Each of a measuring machine's three struts needs a piece that holds its outer tube and also retains the lead screw's bearings.

Datum: the screw's axis at the gear housing's front face; x into the housing, z up.

- **Housing:** bore 17. The bearing's outer ring (bore 10.1) lies nominally 4.00 inside (measured with the bearings in) and must be nipped by 0.02. Four M3 x 30 bolts come through 20 mm of housing at y ±16.5, z −9 and 6.
- **Screw:** 10 mm in diameter, passes through.
- **Tube:** nominally 22.225 square (its fits are taken off the measured size), its end at x −8. A flat cap from x −56 to −20 squeezes it by 0.04 and then lands; its M3 screws stand at x −50 and −26, y ±16.
- **Buffer:** an 18 mm rubber ring inside the tube's end takes the slider's impact.
- **Switch bracket:** below, at z −17, with M3 screws at x −49 and −31.

The screw pulls the bearing out of the housing with up to 250 N.

Two jobs meet on one axis, so I mill saddle and spigot in one piece of 6061-T6.

The spigot is 16.96 mm in diameter and nominally 4.02 long. It is faced 0.02 longer than the measured room in front of the bearing, which gives the nip; the bearings' widths can be off by more than that. Its 12 mm bore clears the screw by 1 mm and still leaves a broad ring against the bearing. The 250 N goes through four M3 bolts, 75 N in each upper one and 50 N in each lower one, as the upper pair is nearer the axis, with 10 mm of thread in use.

The saddle is an open slot 0.04 wider than the tube measures, 22.265 for a nominal one, and its sides stop 0.04 below the tube's top. The cap therefore squeezes the tube by that much and cannot dent it. Side walls of 9.5 mm hold the cap's threads.

An 8 mm end wall locates the tube and backs the buffer. A cutter leaves round corners where the tube's end must sit square, so they are relieved, mostly into the sides, to spare the wall behind the rubber. The reliefs still cut 0.65 mm into it from y ±6.8 outward. The ring's edges, out to ±9, stand over these grooves and the rest of it is backed; the tube bears with its top and bottom walls.

CAD program (CadQuery, mm):

```python
"""Tube clamp."""

from math import cos, radians, sin, tan
import cadquery as cq

PITCH = {2: 0.4, 2.5: 0.45, 3: 0.5, 4: 0.7, 5: 0.8, 6: 1.0, 8: 1.25}
TAP_DRILL = {2: 1.6, 2.5: 2.05, 3: 2.5, 4: 3.3, 5: 4.2, 6: 5.0, 8: 6.8}
POINT = 0.5 / tan(radians(59))  # height of a drill's point per diameter
LEAD_IN = 0.3


def tapped(size, depth):
    """A blind tapped hole with its drill point, from the origin down."""
    r, core = size / 2, TAP_DRILL[size] / 2
    drilled = depth + 3 * PITCH[size]
    return (
        cq.Workplane("XZ")
        .polyline([
            (0, 0),
            (r, 0),
            (r, -depth),
            (core, -depth),
            (core, -drilled),
            (0, -drilled - POINT * TAP_DRILL[size]),
        ])
        .close()
        .revolve(360, (0, 0, 0), (0, 1, 0))
        .val()
    )


HOUSING_FRONT = -41
POST_W = 41.2
BEARING_D = 17
BEARING_W = 6
SHOULDER = -25
BEARING_NIP = 0.02  # the spigot is faced so much longer than the room that the measured pair leaves
BEARINGS_AT = (SHOULDER - 2 * BEARING_W, SHOULDER - BEARING_W)
CLAMP_BOLTS = [(y, z) for y in (-16.5, 16.5) for z in (-9, 6)]
FIXED_W = 22.225
CLAMP_NIP = 0.04  # the cap lands on the saddle when it has squeezed the tube so much
CLAMP_L = 56
CLAMP_END = 8
CLAMP_TOP = FIXED_W / 2 - CLAMP_NIP
CLAMP_BOTTOM = -17
CLAMP_BORE = 12
CLAMP_RELIEF, CLAMP_RELIEF_ANGLE, CLAMP_RELIEF_PAST = 4.2, 30, 0.1  # the saddle's corners are relieved mostly into its sides, so that the end wall backs most of the buffer
CAP_L = 36
CAP_SCREWS = (12, 16)
SPIGOT_L = BEARINGS_AT[0] - HOUSING_FRONT + BEARING_NIP
SNUG = 0.04
CLAMP_SLOT = FIXED_W + SNUG
SPIGOT_D = BEARING_D - SNUG
_reach = CLAMP_RELIEF - CLAMP_RELIEF_PAST
CLAMP_RELIEFS = [
    (
        -CLAMP_END - _reach * cos(radians(CLAMP_RELIEF_ANGLE)),
        side * (CLAMP_SLOT / 2 - _reach * sin(radians(CLAMP_RELIEF_ANGLE))),
    )
    for side in (1, -1)
]
BRACKET_SCREWS = (7, 25)


def make_tube_clamp():
    saddle_floor = cq.Workplane("XY", origin=(0, 0, -FIXED_W / 2))
    cap_seat = cq.Workplane("XY", origin=(CAP_L / 2 - CLAMP_L, 0, CLAMP_TOP))
    underside = cq.Workplane("XY", origin=(-CLAMP_L, 0, CLAMP_BOTTOM))
    cap_hole = tapped(3, 9)
    end_hole = tapped(3, 12)

    clamp = (
        cq.Workplane("XY", origin=(-CLAMP_L / 2, 0, CLAMP_BOTTOM))
        .box(CLAMP_L, POST_W, CLAMP_TOP - CLAMP_BOTTOM, centered=(True, True, False))
    )
    clamp = (
        clamp.copyWorkplane(saddle_floor)
        .center(-CLAMP_END - CLAMP_L / 2, 0)
        .rect(CLAMP_L, CLAMP_SLOT)
        .cutBlind(FIXED_W)
        .copyWorkplane(saddle_floor)
        .pushPoints(CLAMP_RELIEFS)
        .circle(CLAMP_RELIEF)
        .cutBlind(FIXED_W)
    )
    clamp = (
        clamp.copyWorkplane(cq.Workplane("YZ"))
        .circle(SPIGOT_D / 2)
        .extrude(SPIGOT_L)
        .faces(">X")
        .edges()
        .chamfer(LEAD_IN)
    )
    return (
        clamp.copyWorkplane(cap_seat)
        .rarray(2 * CAP_SCREWS[0], 2 * CAP_SCREWS[1], 2, 2)
        .cutEach(lambda loc: cap_hole.moved(loc), True)
        .copyWorkplane(cq.Workplane("YZ"))
        .pushPoints(CLAMP_BOLTS)
        .cutEach(lambda loc: end_hole.moved(loc), True)
        .copyWorkplane(cq.Workplane("YZ", origin=(SPIGOT_L, 0, 0)))
        .pushPoints([(0, 0)])
        .hole(CLAMP_BORE, SPIGOT_L + CLAMP_END)
        .copyWorkplane(underside)
        .pushPoints([(x, 0) for x in BRACKET_SCREWS])
        .circle(3 / 2)
        .cutBlind(-CLAMP_BOTTOM - FIXED_W / 2)
    )


result = make_tube_clamp()
```
